Plasma in a tube can carry 2.45 GHz power out of a microwave cavity. Two radial chokes in series at each end of the cavity stop it. Each choke is a quartz ring in a metal plate; design the plate.

- Quartz ring, one in each plate: 69.6 mm outside, 32 mm bore, 6 mm thick. It is brittle and must not be clamped.
- Inboard neighbour: the cavity, 80 mm square with a 70 mm bore and a flat end.
- Outboard neighbour: an end flange, 80 mm wide, with a spigot 69.9 mm in diameter and 1.5 mm long, on a land 74 mm across.
- The two plates fill the 22 mm between the cavity's end and the flange's land.
- A quartz jacket, 31 mm outside, passes along the axis.
- Four M4 screws run through the stack at ±34 and ±22 mm from the axis.
- Wall current must cross every joint all round.
- Four go in each source: 600 a year.

Two plates share 22 mm, so each is 11 mm thick. I give each a spigot and land on one side, like the flange's, and a pocket on the other. One part then serves all four places, and at 600 a year it is milled from slices of 6061 bar and silver plated for the wall current.

The pocket is 70 mm across and 7.7 mm deep: 6 for the ring, 1.5 for the next spigot and 0.2 of play, so the screws never squeeze the quartz. Behind it, 11 - 7.7 + 1.5 = 4.8 mm of metal separates one choke from the next. The 32 mm bore matches the ring and clears the jacket by 0.5 mm.

The joint bears only on a ring from 70 to 74 mm, raised 0.3 mm and inside the screws. That is 452 mm2, where the whole face would offer about 2490, so the same screws press 5.5 times harder where the current crosses.

The model, in CadQuery:

```python
"""Choke plate."""

import cadquery as cq

CLEAR = {3: 3.4, 4: 4.5, 6: 6.6}
BLOCK = 80
CAVITY_D = 70
SPIGOT_D, SPIGOT_L = CAVITY_D - 0.1, 1.5
LAND_D, LAND_H = 74, 0.3  # each joint bears on a narrow land, which carries the wall current all round
CHOKE_T, CHOKE_BORE = 11, 32
RING_T = 6
CHOKE_POCKET = RING_T + SPIGOT_L + 0.2
STACK_SCREWS = [(x, y) for x in (-34, 34) for y in (-22, 22)]


def stack_block(height, thickness):
    """A block with its contact land on z = 0 and its spigot below."""
    return (
        cq.Workplane("XY", origin=(0, 0, -SPIGOT_L))
        .circle(SPIGOT_D / 2)
        .extrude(SPIGOT_L)
        .faces(">Z")
        .workplane()
        .circle(LAND_D / 2)
        .extrude(LAND_H)
        .faces(">Z")
        .workplane()
        .rect(BLOCK, height)
        .extrude(thickness - LAND_H)
    )


plate = (
    stack_block(BLOCK, CHOKE_T)
    .faces(">Z")
    .workplane()
    .hole(CAVITY_D, CHOKE_POCKET)
    .faces(">Z")
    .workplane()
    .hole(CHOKE_BORE)
    .faces(">Z")
    .workplane()
    .pushPoints(STACK_SCREWS)
    .hole(CLEAR[4])
)

result = plate
```
